Two 4 mm plates hold the upper and lower bearing of a robot's shoulder, with the arm swinging between them. Three posts a shoulder, 30 a year, must keep the plates' facing sides 58.2 mm apart and their bearings in line. Each plate has a reamed 7.5 mm hole at each post and takes an M5 × 12 screw from outside. The upper plate is 16 mm wide round these holes, which limits the post's end. The arm's weight pushes the upper plate sideways with 94 N, shared by the three posts.

Bearings in line and plates at one distance are both matters of turning. A 10 mm bar of 6061-T6 gets two shoulders 58.2 mm apart and a 7.46 mm spigot at each end. The spigot's 0.04 mm of play sets one plate over the other, which the screws alone wouldn't do.

Each spigot is 3 mm long in a 4 mm plate, so the screw clamps the plate and not the spigot. The M5 threads are 13 mm deep, for the 11 mm of screw that gets there.

If the plates hold the ends square, each post bends with 94 × 58.2 / 6 = 910 N mm. At the threaded end that is 910 / 92 = 10 MPa. The upper plate moves by about 0.015 mm, so the arm's droop from the posts can't be seen.

The part in OpenSCAD (millimetres):

```openscad
// Pillar.

$fn = 96;
eps = 0.01;

ANGLE_WALL = 2;
DECK_Z = 338;
ARM_Z = 373;
PLATE_T = 4;
DECK_TOP = DECK_Z + ANGLE_WALL + PLATE_T;
PILLAR_D = 10;
PILLAR_THREAD = 13;
PILLAR_L = 2 * (ARM_Z - DECK_TOP) + 0.2;
// the pillars' spigots set the upper bearing over the lower
SPIGOT_HOLE = 7.5;
SPIGOT_PLAY = 0.04;
SPIGOT_L = 3;
PITCH = 0.8;  // M5
LEAD_IN = 0.4;

module drill(d, depth) {
    translate([0, 0, -depth]) cylinder(d = d, h = depth + eps);
}

// Puts the children at the two ends, each facing outward.
module mouths(low, high) {
    translate([0, 0, high]) children();
    translate([0, 0, low]) rotate([180, 0, 0]) children();
}

// A blind thread, with its core drilled three pitches deeper.
module tap(d, depth) {
    drill(d, depth);
    drill(d - PITCH, depth + 3 * PITCH);
}

// The profile of the lower end, from the spigot's tip.
function pillar_end() =
    let (spigot = (SPIGOT_HOLE - SPIGOT_PLAY) / 2, r = PILLAR_D / 2)
    [[spigot - LEAD_IN, -SPIGOT_L], [spigot, LEAD_IN - SPIGOT_L], [spigot, 0], [r, 0]];

module pillar() {
    end = pillar_end();
    difference() {
        rotate_extrude()
            polygon(concat(
                [[0, -SPIGOT_L]],
                end,
                [for (i = [len(end) - 1 : -1 : 0]) [end[i][0], PILLAR_L - end[i][1]]],
                [[0, PILLAR_L + SPIGOT_L]]
            ));
        mouths(-SPIGOT_L, PILLAR_L + SPIGOT_L) tap(5, PILLAR_THREAD);
    }
}

pillar();
```
